A bronze slider runs in an open channel, 8.1 mm wide, in each finger's drive housing, and this piece closes the channel's back and guides the slider there. Measured from a ledge at the channel's lower end and from its centre line, the housing is 16 mm wide and four M2 screws pass at x ±6, heights 3.6 and 18.1; the slider's guided back face reaches up to 26.9 mm and can press outward with about 140 N at its lower end as the finger closes and 200 N at its upper end as it opens, and a motor screw's head, 3.8 mm across, stands 2 mm above the ledge at x 0. A magnetic position sensor, 4.8 x 21 mm, is stuck on the outside at height 13.6 and reads a magnet in the slider, which runs in grease. Four go into every hand, so 600 are made a year.

The sensor must read a magnet through this piece, so magnetic steel is out. A flat plate does the whole job, and I mill it from 2 mm 7075-T6 sheet, since a laser tends to crack this alloy's edges. The slider rubs on it, so it is hard anodised.

Even if 200 N acted at the middle of the 12 mm between the screws, on a strip 8 mm wide, bending would be about 113 MPa, well within this alloy. But the slider's upper end goes 8.8 mm past the upper screws, and that decides the alloy: 200 N x 8.8 mm on the 9.8 mm left between the slots makes about 270 MPa. 7075-T6 yields at about 460 MPa, 1.7 times as much; 5052-H32, which a laser cuts well, yields at about 190 and would stay bent.

The plate is 16 mm wide and 26.9 mm long, so it backs the slider to the end of its guided face. It stands on the ledge, which sets its height. A notch 4.4 mm wide and 2.4 mm deep clears the motor screw's head.

Closed holes at x ±6 would leave only 0.9 mm to the edge. The four screw holes are therefore slots, 2.2 mm wide and open to the sides.

CAD program (build123d, mm):

```python
"""Drive lid. Stands on the housing's ledge, which is at y = -43.1 here, with a notch over the motor screw's head; y runs up, x across from the centre line."""

import math
from build123d import *

CLEAR = {1.6: 1.8, 2: 2.2, 2.2: 2.4, 2.5: 2.7, 3: 3.4}  # clearance holes
HOUSING_HALF = 8
HOUSING_TOP = -12.2
GUIDE_END = -43.1
HOUSING_BOLTS = [(x, z) for z in (-25, -39.5) for x in (-6, 6)]
LID_THICK = 2  # 7075-T6; 5052 would yield above the upper screws


def belt(*rounds):
    """The outline that runs anticlockwise round circles (a, b, r); a negative r is a hollow, none a corner."""
    rounds = [(Vector(c[0], c[1]), c[2] if len(c) > 2 else 0) for c in rounds]
    runs = []
    for (p, r), (q, s) in zip(rounds, rounds[1:] + rounds[:1]):
        way = (q - p).normalized().rotate(Axis.Z, math.degrees(math.asin((r - s) / (q - p).length)))
        out = Vector(way.Y, -way.X)
        runs.append((p + out * r, q + out * s, way))
    edges = []
    for (start, end, way), following in zip(runs, runs[1:] + runs[:1]):
        edges.append(Edge.make_line(start, end))
        if (following[0] - end).length > 1e-6:
            edges.append(Edge.make_tangent_arc(end, way, following[0]))
    return Face(Wire(edges))


def outline(*corners):
    """A polygon through corners (a, b) or (a, b, fillet radius)."""
    points = [Vector(c[0], c[1]) for c in corners]
    if sum(p.cross(q).Z for p, q in zip(points, points[1:] + points[:1])) < 0:
        return outline(*corners[::-1])
    rounds = []
    for k, (p, corner) in enumerate(zip(points, corners)):
        r = corner[2] if len(corner) > 2 else 0
        back, on = (points[k - 1] - p).normalized(), (points[(k + 1) % len(points)] - p).normalized()
        centre = p + (back + on) * (r / abs(on.cross(back).Z)) if r else p
        rounds.append((centre.X, centre.Y, math.copysign(r, on.cross(back).Z)))
    return belt(*rounds)


def rect(a0, a1, b0, b1, r=0):
    return outline((a0, b0, r), (a1, b0, r), (a1, b1, r), (a0, b1, r))


def along_z(sketch, z0, z1, mode=Mode.ADD):
    """Extrudes a sketch drawn in x, y."""
    extrude(Plane.XY.offset(z0) * sketch, z1 - z0, dir=(0, 0, 1), mode=mode)


CUT = Mode.SUBTRACT

with BuildPart() as lid:
    along_z(rect(-HOUSING_HALF, HOUSING_HALF, GUIDE_END, HOUSING_TOP - 4, 1), 0, LID_THICK)
    along_z(rect(-2.2, 2.2, GUIDE_END - 3, GUIDE_END + 2.4, 1), 0, LID_THICK, CUT)
    for x, z in HOUSING_BOLTS:
        along_z(belt((x, z, CLEAR[2] / 2), (2 * x, z, CLEAR[2] / 2)), 0, LID_THICK, CUT)

result = lid.part
```
